The switchgear of a mobile machine sits in a sheet-steel cabinet, which must stay dust- and splash-tight. Please design the lid for one of its openings.

Datum is the middle of the opening, which is 154 mm in x and 235 mm in y. Round it lies a foam gasket 17 mm wide and 6 mm thick. Six M5 threaded standoffs rise 4 mm above the cabinet's top at x = ±86 and y = −117.5, −2.5 and 112.5. The squeezed foam pushes back with about 0.05 MPa. The cabinet's top is 190 mm wide in x.

The lid needs its own earth connection, an M6 stud on the inside near x = −58, y = 92. Electricians open it for service, and the machine shakes. 300 lids a year.

What decides this lid is its short edges, where 172 mm lie between screws. The foam pushes up there with 17 × 0.05 = 0.85 N/mm. Taking a 36 mm strip of 3 mm sheet as the beam, it bows about 0.6 mm, and the foam keeps 1.4 of its 2 mm of squeeze. In 2 mm sheet the bow would be 1.9 mm and the seal would all but open. So it is 3 mm.

I leave it flat, 190 x 271 mm, which covers the whole gasket and ends flush with the cabinet's sides. The corners have 6 mm radii. It comes down on the standoffs, so nobody can crush the foam by overtightening.

Six 5.5 mm holes take the M5 screws. One 8.7 mm hole takes a pressed-in M6 nut for the earth stud. It is laser-cut from DC01 and painted, with no bends.

The model, in build123d:

```python
"""Cabinet lid. The opening's middle lies at x = 0, y = 179.5, and the underside, which rests on the standoffs, at z = 0."""

import math
from build123d import *

CABINET_X0 = -512
CABINET_X1 = -322
LID_EARTH = (-58, 272)
CUT = Mode.SUBTRACT


def polar(r, angle, about=(0, 0)):
    return about[0] + r * math.cos(math.radians(angle)), about[1] + r * math.sin(math.radians(angle))


def heading(a, b):
    return math.degrees(math.atan2(b[1] - a[1], b[0] - a[0]))


def wrapped(*circles):
    """The outline that runs anticlockwise round circles (x, y, r); a negative r is a hollow, none a corner."""
    circles = [(*c, 0)[:3] for c in circles]
    pairs = list(zip(circles, circles[1:] + circles[:1]))
    ways = [heading(a, b) + math.degrees(math.asin((a[2] - b[2]) / math.dist(a[:2], b[:2]))) - 90 for a, b in pairs]
    edges = []
    for k, (a, b) in enumerate(pairs):
        if a[2]:
            turn = (ways[k] - ways[k - 1]) % math.copysign(360, a[2])
            edges.append(Edge.make_three_point_arc(*(polar(a[2], ways[k - 1] + turn * f, a) for f in (0, 0.5, 1))))
        edges.append(Edge.make_line(polar(a[2], ways[k], a), polar(b[2], ways[k], b)))
    return Face(Wire(edges))


def outline(*corners):
    """A polygon whose corners (x, y, r) are rounded."""
    circles = []
    for before, here, after in zip(corners[-1:] + corners, corners, corners[1:] + corners[:1]):
        turn = (heading(here, after) - heading(before, here) + 180) % 360 - 180
        r = math.copysign((*here, 0)[2], turn)
        circles.append((*polar(r / math.cos(math.radians(turn / 2)), heading(before, here) + 90 + turn / 2, here), r))
    return wrapped(*circles)


def rect(x0, x1, y0, y1, r=0):
    return outline((x0, y0, r), (x1, y0, r), (x1, y1, r), (x0, y1, r))


def disc(d, at=(0, 0)):
    return Face(Wire.make_circle(d / 2, Plane((*at, 0))))


def slab(sketch, z0, z1, plane=Plane.XY, mode=Mode.ADD):
    """Extrudes one sketch or several from z0 to z1 above their plane."""
    faces = [plane.offset(z0).location * f for f in (sketch if isinstance(sketch, list) else [sketch])]
    extrude(faces, z1 - z0, dir=plane.z_dir, mode=mode)


def holes(d, places, z0=-30, z1=30, plane=Plane.XY):
    slab([disc(d, p) for p in places], z0, z1, plane, CUT)


LID_YS = (44, 315)
LID_LAND = 18
LID_T = 3
LID_HALF = (CABINET_X1 - CABINET_X0) / 2
LID_SCREWS = [(side * (LID_HALF - LID_LAND / 2), y) for side in (1, -1) for y in (62, 177, 292)]


def lid_outline(inset):
    return rect(inset - LID_HALF, LID_HALF - inset, LID_YS[0] + inset, LID_YS[1] - inset, 6)


with BuildPart() as part:
    slab(lid_outline(0), 0, LID_T)
    holes(5.5, LID_SCREWS)
    holes(8.7, [LID_EARTH])

result = part.part
```
